A clear machine door, 1,830 mm high, needs a pull that people of any height can grasp.

- Three round spacers, 20 mm across, hold the pull off the door: one at mid-height, and one 631 mm above and below it.
- An M8 screw comes through each spacer from inside the door, and its end stands 13 mm past the spacer's.
- The spacers must seat squarely, so the pull can't rock.
- Someone may tug at a locked door with 500 N, anywhere along the pull.
- It is wiped down daily and gripped by bare hands.
- 240 a year.

A plain round bar suits any hand height. I take 32 mm 6061-T6, anodised, 1,570 mm long, so it runs 154 mm past the outer spacers.

A flat-ended spacer would rock on a round bar, so each place gets a spot face 20.5 mm across and 4 mm deep. On this radius 3.7 mm is the least that gives a full flat. The recess also surrounds the spacer's end.

An M8 thread follows, to 21 mm below the bar's surface. That is 17 mm below the seat, enough for the screw's 13 mm. The drill stops about 6 mm short of the far side, so the gripped face stays whole.

The worst pull is at a free end: 500 × 154 = 77,000 N mm. On the drilled section's 2,350 mm³ or so, that is 33 MPa. The bar is sawn and chamfered at both ends, then spot-faced, drilled and tapped on the mill.

A plain sawn end has a sharp, square edge that can cut a bare hand, so each end gets a 1 mm chamfer. The mill leaves burrs on the rims of the three recesses, and these are taken off by hand. Both are done ahead of anodising, so the broken edges are coated too.

The model, in build123d:

```python
"""Handle bar."""

import math
from build123d import *

PITCH = {3: 0.5, 4: 0.7, 5: 0.8, 6: 1, 8: 1.25, 10: 1.5, 12: 1.75, 16: 2, 24: 3}  # ISO 261 coarse
DOWN = (Align.CENTER, Align.CENTER, Align.MAX)
HANDLE_D = 32
HANDLE_L = 1570
HANDLE_ROWS = (-631, 0, 631)
SPACER_D = 20
HANDLE_SEAT = 4
HANDLE_THREAD = 21


def tap_drill(d):
    return round(d - PITCH[d], 1)


def pilot_depth(d, depth):
    return depth + 3 * PITCH[d]


def drilled(d, depth):
    """A blind hole with the drill's point, down from each active location."""
    point = d / 2 / math.tan(math.radians(70))
    Cylinder(d / 2, depth, align=DOWN, mode=Mode.SUBTRACT)
    with Locations((0, 0, -depth)):
        Cone(0, d / 2, point, align=DOWN, mode=Mode.SUBTRACT)


def tapped(d, depth):
    drilled(tap_drill(d), pilot_depth(d, depth))
    bored(d, depth)


def bored(d, depth):
    Cylinder(d / 2, depth, align=DOWN, mode=Mode.SUBTRACT)


def facing(point, way, x=None):
    """A place whose z points the given way."""
    return Plane(origin=point, z_dir=way, x_dir=x).location


HANDLE_HOLES = [facing((HANDLE_D / 2, 0, z), (1, 0, 0)) for z in HANDLE_ROWS]

with BuildPart() as bar:
    Cylinder(HANDLE_D / 2, HANDLE_L)
    chamfer(bar.edges().filter_by(GeomType.CIRCLE), 1)  # bare hands reach the sawn ends
    with Locations(*HANDLE_HOLES):
        bored(SPACER_D + 0.5, HANDLE_SEAT)  # its rim is deburred by hand before anodising
        tapped(8, HANDLE_THREAD)

result = bar.part
```
